Titanium vapour in an ion pump would coat its ceramic stand-offs and short them, so each needs a shield at its live end; we use 6,000 a year. The stand-off is 10 mm across, with a 5 mm metal bush that takes an M3 screw and stands 0.2 mm proud of the ceramic. An earthed cup surrounds the other end: 22 mm inside, its rim 3.9 mm and its floor 11.4 mm from the live bush's end. The shield is clamped between that bush and a live frame, and 7 kV calls for 3.5 mm of vacuum to the earthed cup.

A shield that only covers the end would leave a straight path to the ceramic. This one is a cup that dips into the earthed one, so vapour has to turn twice to reach most of the ceramic. One turn, off the live frame, still reaches the last 2 mm at the earthed end, along a line that slips past both rims; the other 9 mm stay hidden from it, so this can't short the stand-off.

An outside of 15 mm would leave exactly 3.5 mm to the 22 mm wall round it, but only with both cups centred. Each has a 3.4 mm hole on a 3 mm screw and can sit 0.2 mm off, so the gap could shrink to 3.1 mm, 0.4 mm short of what 7 kV calls for. The outside is therefore 14 mm: that keeps 3.6 mm with both cups off centre, leaves 1.5 mm to the ceramic with them centred, and bares 2 mm of it instead of 1 mm to the frame. At 8 mm high, its rim overlaps the earthed cup by 3.6 mm and stops 3.9 mm above its floor.

It is drawn from a disc of 0.5 mm 304, which suits 6,000 a year. The floor's edge has a 2 mm outside radius, which the draw needs and which also keeps the electric field low there. A 3.4 mm hole passes the M3 screw. The floor lies on the metal bush, so the screw never presses on ceramic.

CAD program (OpenSCAD, mm):

```openscad
// Shield cap. z = 0 is the floor's outer face, which lies on the live frame;
// the live bush's end is at z = SHIELD_T, and the cup opens toward the earthed one.

$fn = 96;

SHIELD_D = 14;  // leaves 3.6 mm to the earthed cup with both cups off centre
SHIELD_H = 8;
SHIELD_T = 0.5;
SHIELD_R = 1.5;
SCREW_HOLE = 3.4;

eps = 0.01;

// Solid cup shape with a rounded bottom edge
module shield_form(d, inset, top) {
    r = SHIELD_R + SHIELD_T - inset;
    rotate_extrude()
        hull() {
            translate([0, inset])
                square([d / 2 - inset - r, top - inset]);
            translate([0, inset + r])
                square([d / 2 - inset, top - inset - r]);
            translate([d / 2 - inset - r, inset + r])
                circle(r);
        }
}

difference() {
    shield_form(SHIELD_D, 0, SHIELD_H);
    shield_form(SHIELD_D, SHIELD_T, SHIELD_H + eps);
    translate([0, 0, -eps])
        cylinder(d = SCREW_HOLE, h = SHIELD_H + 2 * eps);
}
```
